A rotary table's upper bearing has to be held down in its housing, and the table's angle scale needs a fixed mark to be read against. One ring-shaped part should do both.

Heights from the mounting face: housing top 40 mm; the bearing's outer ring, 37 mm across, stands up to 42.5 mm, and its width varies a little between makes. Above turns the table, 65 mm across, underside at 47 mm, with a 32 mm hub reaching down through the middle to 43.5 mm. The scale is on the table's rim.

The housing offers four M4 threads, 7.2 mm deep, on a 52 mm circle; M4 x 8 cap screws are used, with heads 7 mm across and 4 mm high. The machine's fixing screws need free access from 35 mm radius outward. The table may be pulled upward with 197 N. Yearly quantity 5,000, in view, in oil mist.

The outer ring must be clamped whatever its exact width, so the retainer rests on the bearing and not on the housing: its seat leaves 0.2 mm of air under the flange, and the screws always pull on the ring. The seat is 2.3 mm deep and 37.04 mm wide, which also centres the part.

It is turned from 6061 tube, which wastes little metal in the middle, then drilled and anodised. The outside is 66 mm, half a millimetre beyond the table all round, so the index mark on its rim can be seen beside the scale and the fixing screws stay free. The 33 mm bore clears the hub by 0.5 mm and still covers the outer ring by 2 mm.

At 6.2 mm thick its top lies 0.6 mm under the table. The screw heads sink 4.4 mm, 0.4 mm below the surface, and 1.8 mm of metal remains beneath them.

CAD program (CadQuery, mm):

```python
"""Bearing retainer, the way up it is fitted; z = 0 is the flange's underside, 40.2 mm above the mounting face."""

import cadquery as cq

M4_CLEAR = 4.5
EDGE, LEAD_IN = 0.3, 0.5  # chamfers: 0.5 on the top outer edge, 0.3 on the bottom outer edge, the seat's mouth and the bore's top
HEIGHT = 40
UPPER_BEARING = (25, 37, 7)
UPPER_Z = 35.5
UPPER_TOP = UPPER_Z + UPPER_BEARING[2]
RETAINER_D, RETAINER_T = 66, 6.2
RETAINER_Z = HEIGHT + 0.2  # it stands on the bearing's outer ring, so that its screws clamp the narrowest ring too
RETAINER_BORE = 33
RETAINER_PILOT_D = UPPER_BEARING[1] + 0.04
RETAINER_PCD = 52
RETAINER_SINK_D = 8
RETAINER_SINK_DEPTH = 4.4
INDEX_CUTTER_D, INDEX_DEPTH = 1.5, 0.2  # the mark that the scale is read against

seat = UPPER_TOP - RETAINER_Z
pilot_r, outer_r, bore_r = RETAINER_PILOT_D / 2, RETAINER_D / 2, RETAINER_BORE / 2

# Half section about z, with its chamfers
section = [
    (pilot_r + EDGE, 0),
    (outer_r - EDGE, 0),
    (outer_r, EDGE),
    (outer_r, RETAINER_T - LEAD_IN),
    (outer_r - LEAD_IN, RETAINER_T),
    (bore_r + EDGE, RETAINER_T),
    (bore_r, RETAINER_T - EDGE),
    (bore_r, seat),
    (pilot_r, seat),
    (pilot_r, EDGE),
]

result = (
    cq.Workplane("XZ")
    .polyline(section)
    .close()
    .revolve(360, (0, 0, 0), (0, 1, 0))
    .faces(">Z")
    .workplane(origin=(0, 0, RETAINER_T))
    .polarArray(RETAINER_PCD / 2, 45, 360, 4)
    .cboreHole(M4_CLEAR, RETAINER_SINK_D, RETAINER_SINK_DEPTH)
    .faces(">Z")
    .workplane(origin=(0, 0, RETAINER_T))
    .moveTo(0, INDEX_DEPTH - (RETAINER_D + INDEX_CUTTER_D) / 2)
    .circle(INDEX_CUTTER_D / 2)
    .cutBlind(-RETAINER_T)
)
```
